An operator in gloves sometimes lifts a wafer pod by hand. This is the grip on its right side, and it may have to carry the whole pod alone, held level: 80 N, upward.

Sizes in mm from the pod's vertical axis, y forward, z from its underside:
- Foot: two 3.5 mm thread-forming screws come up at (176, 31) and (176, -38) through posts that end at z 20. They stand 11.4 above the posts.
- Top: a D-shaped socket in a lug of the pod, 22.5 wide at its narrowest about y 38, round end at x 188.3, between z 294 and 308. The handle enters it from below.
- The pod's side wall is at x 166; fingers must pass behind the grip.
- Nothing may reach past x 230.
- It must not hold charge; the posts are grounded.
- Washing at 60 °C.
- 30,000 a year.

The socket is open upward, so it takes none of the lift, but it has to keep the pod level. The pod's weight hangs 176 mm inboard of the screws, and the socket's middle is 281 above the posts: 80 x 176 / 281 = 50 N sideways at the top, and as much at the foot. All of the lift goes down to the two screws. Pulled at y 10, the front one takes 80 x 48 / 69 = 56 N.

A 4 mm strap runs from the foot at x 174 in an S to the grip at x 208. Its moment is greatest just under the grip, at z 157: 80 x 32 + 50 x 137 = 9,410 N mm. The strap there is 32 mm wide, which alone would see 110 MPa, and polycarbonate yields at about 60. A plain strap would fail when one hand holds the pod level, and so would the slotted lower end of the grip. So two ribs 4 mm wide run from z 61 up the strap and on through the grip's slots. From z 82 to the grip's middle they are at least 18 mm deep in all: 9,410 / (2 x 4 x 18² / 6) = 22 MPa. Beside the pod's wall they stand outward. I use the dissipative grade, so charge leaves through the foot.

The grip is 17 to 24 mm thick and leans forward as it rises. A solid bar of that size would sink and cool slowly, so 14 slots a side core it down to a 3.4 mm web and the two ribs. The spigot is hollow with 3 mm walls for the same reason. One slide is enough for the mould.

The outside ends at x 220, within the limit. At its thickest the grip leaves 30 mm for fingers, which is enough for gloves: a big finger is over 20 mm thick, and a handle needs about 30 behind it. A grip at x 197 would leave only 19. This far out, the guard's 3.3 mm plate alone would join the grip to the spigot, across 11 mm, and the 50 N at the top would bend it with 50 x 47 = 2,350 N mm: 36 MPa on a width of 36 mm, and some 5 mm of give at the socket. So two ribs 4 mm wide also stand on the guard, from the spigot to over the grip, 12 mm deep with the plate: 2,350 / (2 x 4 x 12² / 6) = 12 MPa.

CAD program (FreeCAD, mm):

```python
"""Right handle."""

import math
import FreeCAD as App
import Part
from FreeCAD import Vector

DRAFT = 1
PILOT_D = 2.9
RIB_TOP = 314.5
LUG_Y, LUG_Z, LUG_H = 38, 294, 14
POST_Z = 20
HANDLE_X, HANDLE_T, HANDLE_YS, GRIP_X = 176, 4, (31, -38), 208  # the grip leaves 30 for gloved fingers
GRIP = [(154, -13, 10, 20), (185, -4, 12, 21), (220, 17, 11, 18), (255, 37, 8.5, 12)]  # z, y, half thickness, half width
GRIP_SLOTS, GRIP_PITCH = 14, 6.8
SPIGOT_IN, SPIGOT_OUT, SPIGOT_W, SPIGOT_TOP = 167.5, 188, 22, LUG_Z + LUG_H + 2  # 2 proud of the lug
STRAP = [(174, POST_Z), (174, 114, 11), (GRIP_X, 128, 14), (GRIP_X, 157)]  # middle line: x, z, bend radius
GUARD_PLAN = [(SPIGOT_IN, 21), (GRIP_X + 10, 23, 9), (GRIP_X + 10, 50, 6), (SPIGOT_IN, 68)]
GUARD_UNDER = [(SPIGOT_IN, 259), (180, 258.5, 3), (186, 253, 6), (GRIP_X, 252.5), (GRIP_X + 13, 252.8)]
GUARD_TOP = [(GRIP_X + 13, 255.5), (187.5, 256.2, 3), (181.5, 261.8, 6), (SPIGOT_IN, 262.3)]
RIB_T, GRIP_RIBS, GUARD_RIBS = 4, (-6, 6), (-7, 7)  # places along y, from the middle of the grip and of the lug
STRAP_RIB = [(175, 61), (190, 82), (190, 100, 10), (GRIP_X + 9, 116, 10), (GRIP_X + 9, 158),
             (GRIP_X - 9, 158), (GRIP_X - 9, 136, 10), (175, 110)]  # x, z: 18 deep with the strap
GUARD_RIB = [(182, 260), (187, 255), (GRIP_X + 8, 255), (GRIP_X, 265), (182, 265)]  # x, z: 12 deep with the guard

XY = App.Placement()
XZ = App.Placement(Vector(0, 0, 0), App.Rotation(Vector(1, 0, 0), 90))
YZ_TURN = App.Rotation(Vector(1, 1, 1), 120)  # x to y, y to z, z to x


def outline(points, plane=XY):
    """A face through the points; a third number rounds that corner."""
    corners = [plane.multVec(Vector(p[0], p[1], 0)) for p in points]
    count = len(points)
    ends, arcs = [], []
    for i, p in enumerate(points):
        corner = corners[i]
        if len(p) == 3:
            back = (corners[i - 1] - corner).normalize()
            ahead = (corners[(i + 1) % count] - corner).normalize()
            half = back.getAngle(ahead) / 2
            reach = p[2] / math.tan(half)
            start, end = corner + back * reach, corner + ahead * reach
            middle = corner + (back + ahead).normalize() * (p[2] / math.sin(half) - p[2])
            ends.append((start, end))
            arcs.append(Part.Arc(start, middle, end).toShape())
        else:
            ends.append((corner, corner))
            arcs.append(None)
    edges = []
    for i in range(count):
        if arcs[i]:
            edges.append(arcs[i])
        edges.append(Part.makeLine(ends[i][1], ends[(i + 1) % count][0]))
    return Part.Face(Part.Wire(edges))


def inset(points, d):
    """The points of an anticlockwise outline, moved in by d all round."""
    moved = []
    for i, (x, y, *radius) in enumerate(points):
        before, after = points[i - 1], points[(i + 1) % len(points)]
        a = Vector(x - before[0], y - before[1], 0).normalize()
        b = Vector(after[0] - x, after[1] - y, 0).normalize()
        k = d / (1 + a.dot(b))
        change = math.copysign(d, a.cross(b).z)
        moved.append((x - (a.y + b.y) * k, y + (a.x + b.x) * k, *[r - change for r in radius]))
    return moved


def turned(profile):
    """A solid of revolution about Z from (radius, z) points."""
    return outline(profile, XZ).revolve(Vector(0, 0, 0), Vector(0, 0, 1), 360)


def peg(d, root, end, draft=DRAFT):
    """A round boss or cored hole, d across at its root."""
    length = end - root
    return Part.makeCone(d / 2, d / 2 - length * math.tan(math.radians(draft)), length, Vector(0, 0, root))


def pilot(mouth, floor):
    """The cored hole for a thread-forming screw."""
    return peg(PILOT_D, mouth, floor, 0.5)


def drafted(points, x, length, draft=DRAFT):
    """An anticlockwise (y, z) outline drawn along X from x, narrowing toward its end."""
    near = outline(points, App.Placement(Vector(x, 0, 0), YZ_TURN))
    far = outline(inset(points, length * math.tan(math.radians(draft))), App.Placement(Vector(x + length, 0, 0), YZ_TURN))
    return Part.makeLoft([near.OuterWire, far.OuterWire], True, True)


def upright(plan, root, end):
    """A plan drawn up from z = root to z = end."""
    return plan.translated(Vector(0, 0, root)).extrude(Vector(0, 0, end - root))


def across(points, y=0, reach=80):
    """An (x, z) outline drawn along Y, as far as reach to each side of y."""
    return outline(points, XZ).translated(Vector(0, y - reach, 0)).extrude(Vector(0, 2 * reach, 0))


def spigot_plan(grow, inner):
    """The D section of a handle's spigot, grown all round, from x = inner outward."""
    half, out = SPIGOT_W / 2 + grow, SPIGOT_OUT + grow
    wide = half + (out - inner) * math.tan(math.radians(DRAFT))
    return outline([(inner, LUG_Y - wide), (out, LUG_Y - half, half - 2), (out, LUG_Y + half, half - 2), (inner, LUG_Y + wide)])


def strap_side(shift):
    """A face of the handle's S-shaped strap, so far outside its middle line."""
    (x0, z0), (x1, z1, r1), (x2, z2, r2), (x3, z3) = STRAP
    drop = shift * math.tan(math.atan2(x2 - x1, z2 - z1) / 2)
    return [(x0 + shift, z0), (x1 + shift, z1 - drop, r1 - shift), (x2 + shift, z2 - drop, r2 + shift), (x3 + shift, z3)]


def spigot_hollow():
    return upright(spigot_plan(-3, SPIGOT_IN - 1), 250, RIB_TOP)


def make_right_handle():
    (low, low_y, *_), (high, *_) = GRIP[0], GRIP[-1]

    # Cored from both sides down to a web; two ribs cross the slots
    slots = []
    for s in (1, -1):
        for z in [low + 7.5 + GRIP_PITCH * k for k in range(GRIP_SLOTS)]:
            web, out = GRIP_X + s * 1.7, GRIP_X + s * 14
            slots.append(across([(web, z - 1.5), (out, z - 2), (out, z + 2), (web, z + 1.5)]))
    slots = Part.makeCompound(slots)
    half = RIB_T / 2 + 0.3  # along y, as the ribs lean with the grip
    for dy in GRIP_RIBS:
        middle = [(y + dy, z) for z, y, *_ in GRIP]
        rib = drafted([(y + half, z) for y, z in middle] + [(y - half, z) for y, z in middle[::-1]], GRIP_X, 15)
        slots = slots.cut(rib).cut(rib.mirror(Vector(GRIP_X, 0, 0), Vector(1, 0, 0)))

    sections = []
    for z, y, thick, wide in GRIP:
        ellipse = Part.Ellipse(Vector(GRIP_X, y + wide, z), Vector(GRIP_X - thick, y, z), Vector(GRIP_X, y, z))
        sections.append(Part.Wire(ellipse.toShape()))
    grip = Part.makeLoft(sections, True, False, False, 8)
    grip = grip.common(across([(GRIP_X - 15, low + 3), (GRIP_X, low + 2), (GRIP_X + 15, low + 3), (GRIP_X + 15, high - 1), (GRIP_X - 15, high - 1)]))
    grip = grip.cut(slots)

    guard = upright(spigot_plan(0, SPIGOT_IN), 250, SPIGOT_TOP)
    guard = guard.cut(across([(160, 260), (180, 260), (194, 249), (160, 249)]))
    guard = guard.fuse(across(GUARD_UNDER + GUARD_TOP))
    for dy in GUARD_RIBS:
        guard = guard.fuse(across(GUARD_RIB, LUG_Y + dy, RIB_T / 2))
    guard = guard.common(upright(outline(GUARD_PLAN), 0, RIB_TOP))
    guard = guard.cut(spigot_hollow()).removeSplitter()

    # Forked foot and strap; its ribs meet those of the grip
    part = across(strap_side(HANDLE_T / 2) + strap_side(-HANDLE_T / 2)[::-1])
    fork = [(46, 10), (46, 65, 150), (32, 108), (13, 116, 6), (12, 138, 30), (3, 160), (-29, 160), (-27, 114),
            (-53, 70, 100), (-53, 10), (-27, 10), (-25, 60, 20), (17, 60, 20), (20, 10)]
    part = part.common(drafted(fork, 170, 42))
    for dy in GRIP_RIBS:
        part = part.fuse(across(STRAP_RIB, low_y + dy, RIB_T / 2))
    part = part.fuse(grip).fuse(guard).removeSplitter()

    # Domed bosses, cored from below and from behind
    posts = [Vector(HANDLE_X, y, POST_Z) for y in HANDLE_YS]
    boss = turned([(0, 0), (9, 0), (9, 30, 8.5), (0, 30)])
    for post in posts:
        part = part.fuse(boss.translated(post))
    part = part.removeSplitter()
    cores = [
        turned([(3.5, 0), (7, 0), (6.8, 12.5), (3.7, 12.5)]),
        pilot(0, 12),
        peg(12, -10, 5).rotated(Vector(0, 0, 0), Vector(0, 1, 0), 90).translated(Vector(0, 0, 20.5)),
    ]
    for post in posts:
        for core in cores:
            part = part.cut(core.translated(post))
    return part.removeSplitter()


result = make_right_handle()
Part.show(result)
```
